When a 0.7 kg robot car meets a wall at 0.5 m/s, its bumper slides back 2.5 mm, works a switch that it carries, and returns; 10,000 a year. Datums are the mid-plane, the guide posts' axes and the front block's underside. The 5.8 mm posts stand 14.2 mm either side, with washers 2.8 mm down; the block has side walls 19.9 mm out, stops 24.1 mm back and a front face 10.4 mm ahead, with an opening 18.6 mm wide and 13.85 mm high for the switch, and the deck above, its top 19.35 mm up, has 7.6 × 4 mm slots 15.8 mm out, 6.2 mm ahead. A spring, 4 mm across, 18 mm long and 0.1 N/mm, works from 5.3 to 19.3 mm back against a fixed blade, 2 mm thick and 5 mm long. The switch, 17.4 × 6 × 10 mm, faces forward 13.7 mm ahead, its two holes 13.6 mm apart and 7.7 mm above its base, under a fixed ramp that falls rearward from 13.4 to 11.2 mm up; a skid has a 3 mm stem. Nothing may reach 30 mm ahead.

The car brings 0.5 × 0.7 × 0.5² = 0.09 J, and the spring absorbs only 0.0013 J over the stroke. The blow needs a solid path, so two rails, 29 mm long, run inside the block's walls and meet its stops at 2.5 mm. The slots round the posts still have 0.4 mm left then, which spares the posts.

One ABS moulding holds bar, rails, switch pad and spring pocket. Its flat tongue is 2.5 mm thick and slides between block and washers with 0.3 mm of play. Two fingers rise into the deck's slots.

The pocket is 14.4 mm long and holds the spring squeezed during assembly. The blade enters through a slit and takes the spring over at 14 mm, which gives 0.4 N at rest.

The switch stands against two uprights with open slots, so its height under the ramp can be set. The bar is 56.6 mm wide with swept corners, and its ends are hollow from below.

The part in FreeCAD (millimetres):

```python
"""Bumper.

x to the right, y to the rear, z up from the floor; the guide posts' axes lie at y = -71.3 and the front block's underside at z = 31.65.
"""

import math

import FreeCAD as App
import Part
from FreeCAD import Vector

DRAFT = 0.6
CLEAR_22 = 2.4
DECK_TOP = 51
FINGER_SLOT = (12, 19.6, -79.5, -75.5)  # x0, x1, y0, y1
APRON_W = 42.8
APRON_WALL = 1.6
STOP_Y = -47.2
RECESS_W = 18.6
BUMPER_W, BUMPER_FLAT, BUMPER_FRONT, BUMPER_SWEEP, BUMPER_BACK = 56.6, 36, -95, -88.3, -86
BUMPER_Z, BUMPER_TOP, NOTCH_FRONT = 29, 36.5, -92
TONGUE_TOP, TONGUE_END, TRAVEL = 31.5, -58, 2.5
GUIDE_X = 14.2
GUIDE_Y = -71.3
GUIDE_D = 5.8
GUIDE_PLAY = 0.6
SPRING_D = 4
SPRING_Y = -66
SPRING_FITTED = 14
SPRING_Z, SPRING_END = TONGUE_TOP + SPRING_D / 2 + 0.05, SPRING_Y + SPRING_FITTED
SPRING_POCKET = SPRING_FITTED + 0.4  # holds the spring squeezed until the deck's blade takes it over
BLADE_T = 2
BLADE_L = 5
SKID_Y = -90.3
SKID_STEM = 3
SWITCH_W = 17.4
SWITCH_D = 6
SWITCH_H = 10
SWITCH_FACE = -85
SWITCH_Z = 32
SWITCH_HOLE_X = 6.8
SWITCH_HOLE_Z = 7.7
UP = Vector(0, 0, 1)


def drafted(plan, z0, z1, r=0, draft=DRAFT):
    """Extrudes a plan from z0, where it has its size, to z1, narrowing by the draft.

    The plan is convex and runs counterclockwise; r rounds its corners.
    """
    height = abs(z1 - z0)
    inset = height * math.tan(math.radians(draft))
    points = [Vector(x, y, 0) for x, y in plan]
    start, end, rounds = [], [], []
    for before, corner, after in zip(points[-1:] + points[:-1], points, points[1:] + points[:1]):
        n0 = UP.cross(corner - before).normalize()
        n1 = UP.cross(after - corner).normalize()
        inwards = (n0 + n1) * (1 / (1 + n0.dot(n1)))
        if r:
            # each rounded corner is a sector of a cone
            centre = corner + inwards * r
            for ring, radius in ((start, r), (end, r - inset)):
                ring.extend([centre - n0 * radius, centre, centre - n1 * radius])
            r_low, r_high = (r, r - inset) if z1 > z0 else (r - inset, r)
            base = centre + UP * min(z0, z1)
            sector = Part.makeCone(r_low, r_high, height, base, UP, math.degrees(n0.getAngle(n1)))
            sector.rotate(base, UP, math.degrees(math.atan2(-n0.y, -n0.x)))
            rounds.append(sector)
        else:
            start.append(corner)
            end.append(corner + inwards * inset)
    start = [p + UP * z0 for p in start]
    end = [p + UP * z1 for p in end]
    outlines = [start, end]
    for i in range(len(start)):
        outlines.append([start[i - 1], start[i], end[i], end[i - 1]])
    faces = [Part.Face(Part.makePolygon(o + o[:1])) for o in outlines]
    solid = Part.makeSolid(Part.Shell(faces))
    return solid.multiFuse(rounds).removeSplitter() if rounds else solid


def rib(x0, x1, y0, y1, z0, z1, r=0, draft=DRAFT):
    """A drafted rectangular wall, pad or pocket."""
    x0, x1 = sorted((x0, x1))
    y0, y1 = sorted((y0, y1))
    return drafted([(x0, y0), (x1, y0), (x1, y1), (x0, y1)], z0, z1, r, draft)


half, wall = BUMPER_W / 2, 2
bar = [(-half, BUMPER_BACK), (-half, BUMPER_SWEEP), (-BUMPER_FLAT / 2, BUMPER_FRONT), (BUMPER_FLAT / 2, BUMPER_FRONT),
       (half, BUMPER_SWEEP), (half, BUMPER_BACK)]
bumper = drafted(bar, BUMPER_Z, BUMPER_TOP, r=1)
top_face = max(bumper.Faces, key=lambda f: f.CenterOfMass.z)
bumper = bumper.makeFillet(0.6, top_face.Edges)
bumper = bumper.cut(rib(-RECESS_W / 2, RECESS_W / 2, NOTCH_FRONT, BUMPER_BACK + 2, BUMPER_TOP, TONGUE_TOP))

# Tongue under the front block, with two long rails that guide and stop it and two fingers in the deck's slots
rail, tail = APRON_W / 2 - APRON_WALL - 0.15, SPRING_END + 3
bumper = bumper.fuse(rib(-APRON_W / 2, APRON_W / 2, BUMPER_BACK - 1.5, tail, BUMPER_Z, TONGUE_TOP, r=1)).removeSplitter()
bumper = bumper.cut(rib(-rail + 3, rail - 3, TONGUE_END, tail + 2, TONGUE_TOP, BUMPER_Z, r=1))
for side in (-1, 1):
    bumper = bumper.fuse(rib(side * (rail - 1.5), side * rail, FINGER_SLOT[2] + 0.6, STOP_Y - TRAVEL, TONGUE_TOP, TONGUE_TOP + 3.5)).removeSplitter()
    bumper = bumper.fuse(rib(side * (FINGER_SLOT[0] + 1), side * (FINGER_SLOT[1] - 0.8), FINGER_SLOT[2], FINGER_SLOT[2] + 1.5,
                             TONGUE_TOP, DECK_TOP - 0.3, draft=0.5)).removeSplitter()
    pocket = [(side * x, y) for x, y in ((RECESS_W / 2 + wall, BUMPER_BACK - wall), (RECESS_W / 2 + wall, BUMPER_FRONT + wall),
                                         (BUMPER_FLAT / 2 - 0.6, BUMPER_FRONT + wall), (half - 4.7, BUMPER_BACK - wall - 1), (half - 4.7, BUMPER_BACK - wall))][::side]
    bumper = bumper.cut(drafted(pocket, BUMPER_Z, BUMPER_TOP - wall))
    # the spring holds the slot's rear end against the post
    slot = GUIDE_D + TRAVEL + 0.4
    x, r = side * GUIDE_X, (GUIDE_D + GUIDE_PLAY) / 2
    y1 = GUIDE_Y + GUIDE_D / 2
    y0 = y1 - slot
    a, b = Vector(x - r, y0 + r, BUMPER_Z), Vector(x + r, y0 + r, BUMPER_Z)
    c, d = Vector(x + r, y1 - r, BUMPER_Z), Vector(x - r, y1 - r, BUMPER_Z)
    outline = Part.Wire([
        Part.Arc(a, Vector(x, y0, BUMPER_Z), b).toShape(),
        Part.LineSegment(b, c).toShape(),
        Part.Arc(c, Vector(x, y1, BUMPER_Z), d).toShape(),
        Part.LineSegment(d, a).toShape(),
    ])
    bumper = bumper.cut(Part.Face(outline).extrude(Vector(0, 0, TONGUE_TOP - BUMPER_Z)))

# Pocket of the return spring, shut at both ends; the deck's blade comes through a slit in its rear wall and floor
trough, slit, top = SPRING_D / 2 + 0.2, BLADE_T / 2 + 0.25, SPRING_Z + SPRING_D / 2
pocket_end, slit_end = SPRING_Y + SPRING_POCKET, SPRING_END + BLADE_L + 0.8
bumper = bumper.fuse(rib(-trough - 1.4, trough + 1.4, SPRING_Y - 1.6, slit_end + 2, BUMPER_Z, top)).removeSplitter()
bumper = bumper.cut(rib(-trough, trough, SPRING_Y - 0.02, pocket_end, top, TONGUE_TOP))
bumper = bumper.cut(rib(-slit, slit, SPRING_END - TRAVEL - 0.4, slit_end, top, BUMPER_Z))
bumper = bumper.cut(rib(-trough - 0.4, trough + 0.4, SPRING_Y - 0.42, pocket_end + 0.4, top, top - 0.6, draft=40))
bumper = bumper.cut(rib(-slit - 0.4, slit + 0.4, SPRING_END - 1, slit_end + 0.4, top, top - 0.6, draft=40))

# Pad of the switch, and slotted uprights on which its height is set
back = SWITCH_FACE + SWITCH_D
bumper = bumper.fuse(rib(-SWITCH_W / 2, SWITCH_W / 2, SWITCH_FACE, back + 1, TONGUE_TOP, SWITCH_Z)).removeSplitter()
for side in (-1, 1):
    x = side * SWITCH_HOLE_X
    bumper = bumper.fuse(rib(x - 2.6, x + 2.6, back - 0.02, back + 2, TONGUE_TOP, SWITCH_Z + SWITCH_H)).removeSplitter()
    bumper = bumper.cut(rib(x - CLEAR_22 / 2, x + CLEAR_22 / 2, back - 1, back + 3, SWITCH_Z + SWITCH_H, SWITCH_Z + SWITCH_HOLE_Z - CLEAR_22 / 2))
bumper = bumper.cut(Part.makeCylinder((SKID_STEM + 0.08) / 2, TONGUE_TOP - BUMPER_Z, Vector(0, SKID_Y, BUMPER_Z)))

result = bumper.removeSplitter()
Part.show(result)
```
